When a linear axis runs away, its carriage must meet the 20 mm round rubber bumpers squarely, and this part gives it the face to do so. It hangs in a seat under the carriage's end, 20 mm long, 25 mm wide and 4 mm deep, with a shoulder at the back and an M6 thread 14 mm deep in the middle. From the seat's floor the bumper's centre is 8 mm down, and the carriage's own end face covers everything above that floor; the estimated worst blow is 6.35 kN along the travel, and 1,200 are needed a year.

The bumper reaches 18 mm below the seat, so a 20 mm square bar covers it, flush with the carriage's end. A length of 24 mm covers its width with 2 mm to spare on each side. At 1,200 a year, sawing 6061-T6 bar and counterboring one hole is all the machining it gets.

The blow goes into the seat's shoulder: 6,350 N over 24 × 4 mm is 66 MPa, well inside what the alloy bears. The M6 screw therefore only holds the piece up and keeps it from tipping. Its counterbore is 12 mm deep and leaves 8 mm under the head, so a 20 mm screw gets 12 mm of thread. The block is the same both ways round and cannot be fitted wrongly.

The part in CadQuery (millimetres):

```python
"""Striker. Hangs from its seat, flush with the carriage's end, and together with that end meets the whole face of a bumper."""

import cadquery as cq

CLEAR = {3: 3.4, 4: 4.5, 5: 5.5, 6: 6.6}
CBORE = {3: 6.5, 4: 8, 5: 10, 6: 11}
SQUARE = 20
SQUARE_GRIP = 8
STRIKER_W = 24

striker = (
    cq.Workplane("XY", origin=(0, 0, -SQUARE))
    .box(SQUARE, STRIKER_W, SQUARE, centered=(True, True, False))
    .faces("<Z")
    .workplane()
    .cboreHole(CLEAR[6], CBORE[6], SQUARE - SQUARE_GRIP)
)

result = striker
```
